A gas spring that holds up a machine's hood pushes on a ball stud, and the stud needs a solid seat at the end of a short steel arm. Design that seat.

The arm is square steel tube, 25 outside, 2 wall, outer corners rounded to 4. Take the centre of its open end as datum. The stud stands there on the tube's axis. It has an M8 thread 13 long, and its ball centre lies 17 mm out from the face it is screwed against. The spring pushes across the stud with 200 N when the hood is open. When it is shut, 138 mm more of the rod fills about 31% of the gas's room, and the push rises to about 200 / 0.69 = 290 N.

The arm is welded into a sheet-steel housing and coated with it. Two per machine, 120 a year.

With the hood shut, 290 N at 17 mm puts 4.9 N m on the thread. The open end of a tube has nothing to hold one, so it is closed with a solid plate.

The plug is a 10 mm plate of S235, the grade that welds readily to the tube. Ten millimetres give eight turns of M8, and the last 3 mm of the stud run free into the hollow tube.

Its outline repeats the tube's: 25 square with 4 mm corners. It lies flush on the tube's end, can be welded all round, and needs no locating step. Laser cutting gives that outline and the hole directly; only the thread is then tapped. The thread is masked when the housing is coated.

The part in OpenSCAD (millimetres):

```openscad
// Strut plug.

$fn = 96;

TUBE_R = 4;
STRUT_TUBE = 25;
STRUT_PLUG_T = 10;
HOLE_R = 4;
eps = 0.01;

module rounded(length, width, radius) {
    offset(r = radius)
        square([length - 2 * radius, width - 2 * radius], center = true);
}

difference() {
    linear_extrude(height = STRUT_PLUG_T)
        rounded(STRUT_TUBE, STRUT_TUBE, TUBE_R);
    translate([0, 0, -eps])
        cylinder(r = HOLE_R, h = STRUT_PLUG_T + 2 * eps);
}
```
